- The sprung side of a vibration mount: a drone's camera hangs from it.
- Datum: the camera's vertical turning axis.
- Four silicone damping balls above, at 32 mm radius and 0, 90, 180 and 270°. Each snaps into a 6 mm hole in 1.5 mm sheet.
- Below: a gimbal motor 35 mm across, with four M2 threads 4.5 mm deep on a 20 mm circle at 45°.
- Above: a slip ring whose 1.5 mm flange has the same hole pattern. Its turning stub, 8 mm across, passes down into the motor.
- M2 x 6 screws go through flange and plate into the motor.
- Hanging mass about 0.3 kg; 3 g at landing, 9 N.
- Keep it light. 60 a year.

Four supports and a motor in the middle ask for a cross. Its 36 mm hub backs the whole motor face, and four arms 14 mm wide run out to the dampers. That weighs about 8 g; a full disc of the same reach would weigh 18 g.

The dampers need 1.5 mm sheet. It also suits the screws: flange and plate take 3 mm of the 6, and 3 mm goes into the motor's 4.5 mm threads. If two arms carried all 9 N, each would see 4.5 N on 14 mm from the hub's edge, 12 MPa.

The centre hole is 10 mm, so the turning stub has 1 mm all round. Around each damper 4 mm of metal remains. Corners between hub and arms are rounded to 1.5 mm. Cut by laser from 6061-T6, tumbled to spare the silicone, and anodised.

The part in CadQuery (millimetres):

```python
"""Floating plate."""

import math
import cadquery as cq

M2, M3 = 2, 3
CLEAR = {M2: 2.3, M3: 3.4}
SHEET, BEND_R = 1.5, 1.5
PAN_MOTOR = (35, 14, 8)
GIMBAL_PCD = 20
PAN_BORE = PAN_MOTOR[2]
DAMPER_NECK = 6
DAMPER_R = 32
FLOAT_ARM_W = 14
FLOAT_HUB_D = 36


def polar(radius, angle, across=0):
    a = math.radians(angle)
    return radius * math.cos(a) - across * math.sin(a), radius * math.sin(a) + across * math.cos(a)


def bolt_circle(diameter, start=45, count=4):
    return [polar(diameter / 2, start + 360 / count * k) for k in range(count)]


cross = cq.Workplane("XY").circle(FLOAT_HUB_D / 2).extrude(SHEET)
for angle in (0, 90):
    arm = cq.Workplane("XY").slot2D(2 * DAMPER_R + FLOAT_ARM_W, FLOAT_ARM_W, angle).extrude(SHEET)
    cross = cross.union(arm)

plate = (
    cross.edges("|Z")
    .filter(lambda e: math.hypot(e.Center().x, e.Center().y) < DAMPER_R)
    .fillet(BEND_R)
    .faces(">Z")
    .workplane(origin=(0, 0, 0))
    .hole(PAN_BORE + 2)
    .pushPoints(bolt_circle(GIMBAL_PCD))
    .hole(CLEAR[M2])
    .polarArray(DAMPER_R, 0, 360, 4)
    .hole(DAMPER_NECK)
)

result = plate
```
